The driven pulley of a 2 : 1 reduction between a servo and a module's drive shaft. Distances run outward from the face of the shaft's outer bearing.

- Belt: AT5, 30 mm wide, its middle at 29.5, with 1 mm of play each side. The motor's pulley has 23 teeth and guides both edges.
- Shaft: 16 mm, slightly oversize for a press fit, ending at 38.5; key 5 x 5 x 32, centred at 19.5; M5 thread in the end for a screw and a 22 x 4 mm washer.
- The pulley must clamp the bearing's inner ring, 22.8 mm outside, and clear the outer ring.
- Between 0 and 12 it passes a fixed plate with a 29.5 mm bore.
- The belt runs in a room 77 mm across, closed at 48.
- Peak torque 14.3 N m, at up to 1,800 rpm; low inertia is wanted.
- 300 a year.

Twice 23 gives 46 teeth, 72 mm over the tips. With the belt on it is 75 mm across, which leaves 1 mm all round in the room. The other pulley guides the belt, so this one has no flanges and the belt can slide on from the side.

It is turned from hobbed 6061-T6 bar, light for its size; tips, nose and bore are cut in one grip so that they run true. The toothed face is 32 mm wide.

A 27 mm nose passes through the fixed plate, and its last millimetre drops to 22.5 mm to press on the inner ring alone. The hub is 39 mm long, 0.5 mm longer than the shaft, so the washer clamps it. A 54 mm recess, 6.5 mm deep, sinks that washer and saves inertia. At peak the key alone would press its slot with 33 MPa.

The model, in build123d:

```python
"""Large pulley. z = 0 is the middle of the belt and +z points outward; the bearing's face lies at z = -29.5.

Tight and keyed, it is oiled and drawn on by a stud in the shaft's thread until its nose clamps the outer bearing's inner ring."""

from math import pi, radians, tan
from build123d import *

PITCH = 5
CORD = 0.61
TOOTH_H, TOOTH_TIP, FLANK = 1.2, 2.5, 25
MODULE, TOOTH_BASE = PITCH / pi, TOOTH_TIP + 2 * TOOTH_H * tan(radians(FLANK))
LARGE_TEETH = 46
SHORT_W = 30
SIDE_PLAY = 1
SHORT_FACE = SHORT_W + 2 * SIDE_PLAY
LARGE_HUB, LARGE_NOSE, LARGE_RECESS = 39, 27, 54
LEAD_IN = 0.5
BLOCK_W = 78
STUB_D = 16
COLLAR_D = 22.5
KEY = (5, 3, 2.3)
PLATE_T = 16
PLATE_RECESS = 4
SHORT_Y = BLOCK_W / 2 + PLATE_T - PLATE_RECESS + 1.5 + SHORT_FACE / 2
HUB_Y = BLOCK_W / 2


def turn(profile, mode=Mode.ADD):
    """Revolves an outline of (radius, z) about the z axis."""
    with BuildSketch(Plane.XZ) as section:
        Polygon(*profile, align=None)
    revolve(section.sketch, Axis.Z, mode=mode)


def tip_radius(teeth):
    return teeth * MODULE / 2 - CORD


def cut_teeth(teeth, face):
    """Grooves for an AT5 belt, the first on +x."""
    side = [(tip_radius(teeth) - TOOTH_H, TOOTH_TIP / 2), (tip_radius(teeth), TOOTH_BASE / 2)]
    with BuildSketch() as grooves:
        with PolarLocations(0, teeth):
            Polygon(*[(x, -y) for x, y in side], *reversed(side), align=None)
    extrude(grooves.sketch, face / 2, both=True, mode=Mode.SUBTRACT)


def hub_keyway(bore, key, start, end):
    with Locations((0, 0, start)):
        Box(bore / 2 + key[2], key[0], end - start, align=(Align.MIN, Align.CENTER, Align.MIN), mode=Mode.SUBTRACT)


def large_pulley_outside():
    z, start, tip = SHORT_FACE / 2, HUB_Y - SHORT_Y, tip_radius(LARGE_TEETH)
    return [(COLLAR_D / 2, start), (COLLAR_D / 2, start + 1), (LARGE_NOSE / 2, start + 1), (LARGE_NOSE / 2, -z), (tip, -z), (tip, z)]


z, bore, start = SHORT_FACE / 2, STUB_D / 2, HUB_Y - SHORT_Y
with BuildPart() as pulley:
    turn([(bore + LEAD_IN, start), *large_pulley_outside(), (LARGE_RECESS / 2, z), (LARGE_RECESS / 2, start + LARGE_HUB),
          (bore, start + LARGE_HUB), (bore, start + LEAD_IN)])
    cut_teeth(LARGE_TEETH, SHORT_FACE)
    hub_keyway(STUB_D, KEY, start, start + LARGE_HUB)

result = pulley.part
```
